This panel closes the front of a pump's box. Measure from the box's underside, its centre line and the panel's outer face. The opening is 116 mm wide and 130 mm high. Above it a casting's end face, 6 mm back, takes two M5 screws at ±28 mm, 143.5 mm up. The casting's two front corners are cut off at 45° by 16 mm, which leaves the box's top open there. M4 screws come up through the 1 mm floor at ±43 mm, 8.5 mm back. The panel carries a snap-in switch (cut-out 19.2 × 13 mm), a capacitor of 50 × 35 × 22 mm that hangs by an ear on two M4 screws, 15 mm apart and 6 mm above its body, and an M4 earth screw. A 76 mm fan turns 27.5 mm behind it, its axis 70 mm up, and wires passing down beside the fan must be held clear. It must admit air through at least 1,100 mm², with no gap that passes a 12 mm finger. Volume is 3,000 a year.

Everything here is holes and flanges, so it is one 1 mm sheet of 304, laser-cut and bent. At 115 mm wide it leaves 0.5 mm each side.

Thirteen slots of 35 × 3 mm give 1,340 mm² of air, and 3 mm stops any finger. The switch sits below them and the capacitor above, ahead of the fan.

The foot turns in over the floor and holds two clinch nuts, because 1 mm sheet is too thin to tap. At the top, the middle 80 mm of the flange steps back and turns up as a bracket, flat against the casting. The flange's two ends stay level and close the box's top.

For the wires, a post 12 mm wide is bent up from the foot, 50 mm to one side. It stands 9.5 mm ahead of the fan and outside its circle, and two notches near its top keep a cable tie from sliding.

The part in CadQuery (millimetres):

```python
"""Front panel. z = 0 is the ground under the pump's feet, 15 mm below the box's underside."""

import cadquery as cq


def four(x, y):
    return [(x, y), (-x, y), (-x, -y), (x, -y)]


LENGTH = 288
BOX_BOTTOM = 15
BOX_TOP = 145
SHEET = 1
BEND_R = 1
PANEL_W, PANEL_FOOT, WING, RELIEF = 115, 16, 22, 1.5
TAB_W, TAB_TOP, TAB_R = 80, 164, 3
TAB_SCREW_X, TAB_SCREW_Z = 28, 158.5
SLOTS, SLOT_PITCH, SLOT_W, SLOT_L, SLOT_Z = 13, 6, 3, 35, 77.5
SWITCH_CUT, SWITCH_Z = (19.2, 13), 36.5
EARTH_X = -31
EARTH_Z = 43
CAPACITOR_SCREW_X, CAPACITOR_SCREW_Z = 7.5, 138
POST_X, POST_W, POST_TOP, POST_TIE_Z, POST_NOTCH = 50, 12, 50, 43, 2  # the wires are tied to it
FLOOR_SCREWS = four(43, 135.5)
M4_HOLE, PANEL_HOLE = 4.5, 6
CLINCH_HOLE = 5.4  # M4 self-clinching nut
END_Y = 138


def holes(workplane, points, d, depth):
    return workplane.pushPoints(points).circle(d / 2).extrude(-depth)


def level(z):
    return cq.Workplane("XY", origin=(0, 0, z))


def folded(*points):
    """The section of a bent sheet whose middle runs through the points."""
    radius = BEND_R + SHEET / 2
    section = cq.Workplane("YZ")
    # up one side of the sheet, then back down the other
    for path in (points, points[::-1]):
        for i in range(len(path) - 1):
            a, b = cq.Vector(*path[i]), cq.Vector(*path[i + 1])
            along = (b - a).normalized()
            side = cq.Vector(-along.y, along.x) * (SHEET / 2)
            start, end = a + side, b + side
            if i > 0:
                start = start + along * radius
            if i < len(path) - 2:
                end = end - along * radius
            if i > 0:
                section = section.tangentArcPoint(start, relative=False)
            elif path is points:
                section = section.moveTo(start.x, start.y)
            else:
                section = section.lineTo(start.x, start.y)
            section = section.lineTo(end.x, end.y)
    return section.close()


def end_panel(openings):
    """The outer face lies on y = 0 and looks toward -Y. The bracket is bent up from the top flange."""
    low, high, mid, tab = BOX_BOTTOM + 1.5 * SHEET, BOX_TOP - SHEET / 2, SHEET / 2, LENGTH / 2 - END_Y - SHEET / 2
    panel = folded((PANEL_FOOT, low), (mid, low), (mid, high), (WING, high)).extrude(PANEL_W / 2, both=True)
    relief = level(BOX_TOP - SHEET).center(0, 3).box(
        TAB_W + 2 * RELIEF, WING, SHEET, centered=(True, False, False)
    )
    bracket = (
        folded((3, high), (tab, high), (tab, TAB_TOP))
        .extrude(TAB_W / 2, both=True)
        .edges("|Y")
        .edges(">Z")
        .fillet(TAB_R)
    )
    tab_screws = [(-TAB_SCREW_X, TAB_SCREW_Z), (TAB_SCREW_X, TAB_SCREW_Z)]
    floor_screws = [(x, LENGTH / 2 - y) for x, y in FLOOR_SCREWS[:2]]
    return (
        panel.cut(relief)
        .union(bracket)
        .cut(openings)
        .cut(holes(cq.Workplane("XZ"), tab_screws, PANEL_HOLE, WING))
        .cut(holes(level(low + mid), floor_screws, CLINCH_HOLE, SHEET))
    )


PANEL_SCREWS = [(-CAPACITOR_SCREW_X, CAPACITOR_SCREW_Z), (CAPACITOR_SCREW_X, CAPACITOR_SCREW_Z), (EARTH_X, EARTH_Z)]


def front_openings():
    slots = (
        cq.Workplane("XZ", origin=(0, 0, SLOT_Z))
        .rarray(SLOT_PITCH, 1, SLOTS, 1)
        .slot2D(SLOT_L, SLOT_W, 90)
        .extrude(-SHEET)
    )
    screws = holes(cq.Workplane("XZ"), PANEL_SCREWS, M4_HOLE, SHEET)
    switch = cq.Workplane("XZ", origin=(0, 0, SWITCH_Z)).rect(*SWITCH_CUT).extrude(-SHEET)
    return slots.union(screws).union(switch)


POST_NOTCHES = [(POST_X + side * POST_W / 2, POST_TIE_Z) for side in (-1, 1)]
POST_Y = PANEL_FOOT + BEND_R + SHEET / 2

low = BOX_BOTTOM + 1.5 * SHEET
# a post, bent up from the foot, keeps the wires off the fan
post = (
    folded((PANEL_FOOT - 1, low), (POST_Y, low), (POST_Y, POST_TOP))
    .extrude(POST_W / 2, both=True)
    .translate((POST_X, 0, 0))
    .edges("|Y")
    .edges(">Z")
    .fillet(TAB_R)
    .cut(holes(cq.Workplane("XZ"), POST_NOTCHES, 2 * POST_NOTCH, WING))
)

result = end_panel(front_openings()).union(post)
```
